One battery of a blimp drone feeds two fuses through this part. Datum: the feed terminal; y away from the return side, in mm.

- Terminals: M5 threads in brass flanges, 9 across and all level, at (0, 0) for the feed and (±8, 17) for the fuses.
- Fuses: each lies outward along x, its far end on a cable lug 1.9 thick that rests at the same level. The fuse must lie flat.
- Fuse bodies start at x ±16 and hang 1.5 below their tabs.
- An insulating wall stands at y −9.2; other parts start at y 29.
- Current: 90 A peak in, 45 A out to each fuse.
- Joints must stay bright in damp air.
- 24 a year.

The fuse decides the thickness: its far end rests on a 1.9 mm lug, so a bar of 1.9 mm keeps it level and unstrained when the screws are tightened.

Copper carries 90 A in a small piece. I make it a flat square of 30 × 30 mm with three 5.5 mm holes. Even where two holes lie side by side, 19 mm of width remains, or 36 mm²; all 90 A there would be 2.5 A/mm². The square ends 1 mm short of the fuse bodies, which hang lower than its top face, and about 3 mm short of the insulating wall.

It is laser-cut from sheet, with no bends. The corners are rounded to 3 mm and the edges deburred. A 5 µm coat of tin keeps the joints from tarnishing.

The part in FreeCAD (millimetres):

```python
"""Plus bar. The origin is in the middle of its underside, so the feed terminal's hole lies at (0, -9)."""

import math
import FreeCAD as App
import Part
from FreeCAD import Vector

BAR = 1.9
BAR_HOLE = 5.5
PLUS_BAR = (30, 30)
PLUS_AT = 30
FUSE_PITCH = 30
FUSE_AT = (23, 38)
FEED_AT = 21
FUSES = [(sx * FUSE_AT[0], sy * FUSE_AT[1]) for sy in (-1, 1) for sx in (1, -1)]
PLUS_HOLES = [(x - math.copysign(FUSE_PITCH / 2, x), y) for x, y in FUSES] + [(0, -FEED_AT), (0, FEED_AT)]
size = PLUS_BAR
holes = [(x, y - PLUS_AT) for x, y in PLUS_HOLES if y > 0]

bar = Part.makeBox(size[0], size[1], BAR, Vector(-size[0] / 2, -size[1] / 2, 0))
bar = bar.makeFillet(3, [e for e in bar.Edges if e.BoundBox.ZLength > BAR / 2])
for x, y in holes:
    bar = bar.cut(Part.makeCylinder(BAR_HOLE / 2, BAR + 2, Vector(x, y, -1)))

result = bar
Part.show(result)
```
